A 32 A, 400 V five-pole plug and its matching coupler each need an insulating part that holds the backs of the contacts. One design must serve both.

- Datum: the seat in the connector's front. Five brass tails, 11 mm across, stand loosely 20 mm beyond it, evenly spaced on a 30.3 mm circle.
- Each tail has two M4 set screws facing outward, 10 and 16 mm from the datum. They go in from the side once this part is on. Tight, they still stand about 1.8 mm proud (estimate).
- A 6 mm² core with a collared ferrule enters each tail from behind, 0.8 mm inward of its centre.
- Midway between tails, five wall tips 1.2 mm thick rise 2 mm above the seat, outside a 46 mm circle. A central 8 mm hub ends at the seat.
- The bore around the seat is 52 mm or more.
- Plugging in pushes the warm contacts back; allow 85 N in all. The part must not feed a fire.
- 20,000 a year.

Five contact tails must be held from behind, kept from turning and insulated from each other, while their screws stay within reach. I mould it in flame-rated PA6 with 30% glass, which stays stiff beside warm contacts.

A 3 mm disc, 50 mm across, sits on the seat. Five notches, 1.6 mm wide, fit over the wall tips, and one screw passes through a 3.2 mm centre hole into the hub. The pattern repeats every 72°, so the part fits both connectors in any of five positions.

A tube with about 1.7 mm of wall covers each tail. Its mouth flares to 14.5 mm, so that all five loose tails are gathered at once. Behind the tail a 1.5 mm lip takes the plugging force; its 7.4 mm opening is offset 0.8 mm, in line with the core.

A slot 4.5 to 4.8 mm wide gives access to the M4 screws. Their proud ends lie in it and stop the tail turning. It faces outward, away from the neighbouring poles, and runs out at the cable end, so the mould needs no slides.

The model, in FreeCAD:

```python
"""Carrier."""

from math import radians, tan

import FreeCAD as App
import Part
from FreeCAD import Vector

DRAFT = 0.5
PLAY = 0.2  # a side, between moulded pieces
TAPPING_HOLE = 3.2
METER_WALL = 1.6
RIB_T = 1.2
LEAD_IN = 2
MOUTH_D = 7.4
PIN_CIRCLE = 30.3
CARRIER_D = 50
CARRIER_T = 3
KEYED_D = 46
TAIL_D = 11
TAIL_L = 20
WIRE_X = -0.8
Z = Vector(0, 0, 1)
CONTACTS = [
    App.Placement(Vector(), App.Rotation(Z, 72 * k)) * App.Placement(Vector(PIN_CIRCLE / 2, 0, 0), App.Rotation())
    for k in range(5)
]


def lean(height, draft=DRAFT):
    """What a drafted feature loses across, over its height."""
    return 2 * abs(height) * tan(radians(draft))


def block(width, length, wide_z, narrow_z, x=0):
    """A drafted block, sized at its wide end, which is its top."""
    w, l = width / 2, length / 2
    loss = lean(wide_z - narrow_z) / 2
    # a wedge tapers along y, so it is drawn lying down and then stood up
    wedge = Part.makeWedge(
        x - w + loss, narrow_z, -l + loss, -l, x - w,
        x + w - loss, wide_z, l - loss, l, x + w,
    )
    return wedge.rotated(Vector(), Vector(1, 0, 0), 90)


def peg(d, from_z, to_z, draft=DRAFT):
    """A round boss or core pin of diameter d at from_z; it narrows toward to_z, or widens with a negative draft."""
    height = to_z - from_z
    return Part.makeCone(d / 2, (d - lean(height, draft)) / 2, height, Vector(0, 0, from_z))


def tail_room():
    """The bore of one of the carrier's tubes, with a lead-in that gathers the tail."""
    mouth = TAIL_D + PLAY + lean(TAIL_L)
    lead_in = Part.makeCone((mouth + 3) / 2, mouth / 2, LEAD_IN)
    bore = Part.makeCone(mouth / 2, (TAIL_D + PLAY) / 2, TAIL_L + 0.1 - LEAD_IN, Vector(0, 0, LEAD_IN))
    return lead_in.fuse(bore)


top = TAIL_L + METER_WALL
carrier = Part.makeCylinder(CARRIER_D / 2, CARRIER_T)
carrier = carrier.cut(Part.makeCylinder(TAPPING_HOLE / 2, CARRIER_T))

notch_w = RIB_T + 2 * PLAY
notch = Part.makeBox(5, notch_w, CARRIER_T, Vector(KEYED_D / 2 - PLAY, -notch_w / 2, 0))
carrier = carrier.cut([notch.rotated(Vector(), Z, 36 + 72 * k) for k in range(5)])

# a tube over each tail, with a lip behind it and a slot for its screws, which keep it from turning
tube = peg(TAIL_D + 4, CARRIER_T, top)
carrier = carrier.fuse([tube.transformed(c.toMatrix()) for c in CONTACTS])
for core in (
    tail_room(),
    peg(MOUTH_D, TAIL_L, top, -15).translated(Vector(WIRE_X, 0, 0)),
    block(8, 4.8, top, CARRIER_T, 5),
):
    carrier = carrier.cut([core.transformed(c.toMatrix()) for c in CONTACTS])

result = carrier.removeSplitter()
Part.show(result)
```
